On the edge of a wooden guitar body, a cable socket sits over a 22 mm bore, and this part holds it there. The edge is 44 mm high with 4 mm rounded corners, and bulges outward to a radius of 96 mm along the body. The socket's 9.5 mm threaded neck comes through from inside, centred on the bore; its 6 mm of thread also takes a 0.5 mm lock washer and a 2 mm nut. The cable may be pulled straight out with 100 N, and sweat and knocks are normal; 3,000 a year.

A flat plate would rock on the bulging edge, so this one is rolled to the same 96 mm radius and beds on the wood all round the bore.

It is 34 mm square, which stays on the 36 mm of edge between the rounded corners. Four countersunk 2.5 mm wood screws stand 24 mm apart. That puts their centres 6 mm outside the bore, in sound wood, and 5 mm from the plate's edges. Their holes follow the curve, so each head seats square.

DC01 steel 2 mm thick leaves enough thread for washer and nut. Taken as a beam between the screws, less the 10 mm socket hole, it sees 100 × 24 / 4 / (24 × 2² / 6) = 38 MPa, well below yield at about 140 MPa. Each screw takes 25 N.

The blank is laser-cut and rolled, then drilled in a jig so that the rolling can't distort the holes, and chromed.

The part in CadQuery (millimetres):

```python
"""Jack plate. Rolled to the body's edge."""

from math import degrees
import cadquery as cq

JACK_ARC = [(-108, -139), (-91, -151), (-72, -159)]
JACK_PLATE_W, JACK_PLATE_T, JACK_SCREW_PITCH, JACK_BUSH = 34, 2, 24, 9.5  # 3/8 in bushing
GUARD_SCREW = (2.5, 12)
JACK_R = cq.Edge.makeThreePointArc(*[cq.Vector(*p) for p in JACK_ARC]).radius()
JACK_SCREWS = [
    cq.Location((0, j * JACK_SCREW_PITCH / 2, -JACK_R))
    * cq.Location((0, 0, 0), (0, 1, 0), degrees(i * JACK_SCREW_PITCH / 2 / JACK_R))
    * cq.Location((0, 0, JACK_R))
    for i in (-1, 1) for j in (-1, 1)
]

rolled = (
    cq.Workplane("XZ", origin=(0, 0, -JACK_R))
    .circle(JACK_R + JACK_PLATE_T)
    .circle(JACK_R)
    .extrude(JACK_PLATE_W / 2, both=True)
)
outline = (
    cq.Sketch()
    .rect(JACK_PLATE_W, JACK_PLATE_W)
    .vertices()
    .fillet(4)
    .reset()
    .circle(JACK_BUSH / 2 + 0.25, mode="s")
)
plate = (
    cq.Workplane("XY")
    .placeSketch(outline)
    .extrude(5, both=True)
    .intersect(rolled)
    .pushPoints([p * cq.Location((0, 0, JACK_PLATE_T)) for p in JACK_SCREWS])
    .cskHole(2 * 1.5, 2 * GUARD_SCREW[0], 90, depth=5)
)

result = plate
```
